Linen and glasses stand on loose shelves in a tall, narrow cabinet, and the shelves have to come out for cleaning. Depths are from the case's front face and widths from its centreline, in mm.

- Number: 240 a year.
- Support: four 5 mm pins, standing 8.5 out of the posts' inner faces (±132), at depths 32 and 232. Each has a collar 1.5 thick at the post.
- Front posts end at depth 40; rear posts begin at 222.
- Between the posts, the side frames' inner faces are at ±148.
- The back's inner face is at 244. A curtain on the door reaches to 21.3.
- The doorway is 264 wide, and the shelf must pass through it.
- Load: 10 kg, with less than 1 mm of sag.
- Humidity swings between 35 and 75%.

Solid wood this deep would swell by a couple of millimetres, so I use plywood and can keep the gaps small. It is 15 mm stock, routed to outline.

The board fills the space behind and between the posts: 292 wide in the middle, 260 where it passes them, and 218 deep. That leaves 2 mm at the sides and posts, 1 at the back and 3.7 to the curtain. The notches' inside corners keep a 3.2 mm cutter radius.

At 292 it is wider than the doorway, but tilted by 40 degrees it measures 292 × cos 40° + 15 × sin 40° = 233 mm, so it goes through and is levelled inside.

The pins reach 6.5 mm under each side. Taking 264 mm between supports and a modulus of 6,000 MPa, 100 N spread over the board bends it by 0.07 mm.

The part in CadQuery (millimetres):

```python
"""Shelf."""

import cadquery as cq

WIDTH = 340
DEPTH = 250
POST_W = 38
FRONT_POST_D = 40
REAR_POST_D = 28
FRAME_T = 22  # rails and door
OPENING = WIDTH - 2 * POST_W
SIDE_SPAN = DEPTH - FRONT_POST_D - REAR_POST_D
CORNER_CUT = 3.2  # the radius that the router leaves in an inside corner
BACK_T = 6
SHELF_T = 15
SHELF_FRONT = 25
SHELF_ROOM = 2
LOW = (True, False, False)
half_w = WIDTH / 2 - FRAME_T - SHELF_ROOM
front = SHELF_FRONT
rear = DEPTH - BACK_T - SHELF_ROOM / 2
thickness = SHELF_T
room = SHELF_ROOM

sides = cq.Workplane("XY", origin=(0, FRONT_POST_D + room, 0)).box(
    2 * half_w, SIDE_SPAN - 2 * room, thickness, centered=LOW
)
board = (
    cq.Workplane("XY", origin=(0, front, 0))
    .box(OPENING - 2 * room, rear - front, thickness, centered=LOW)
    .union(sides)
    .edges("|Z")
    .edges(cq.selectors.BoxSelector((-OPENING / 2, front + 1, 0), (OPENING / 2, rear - 1, thickness)))
    .fillet(CORNER_CUT)
)

result = board
```
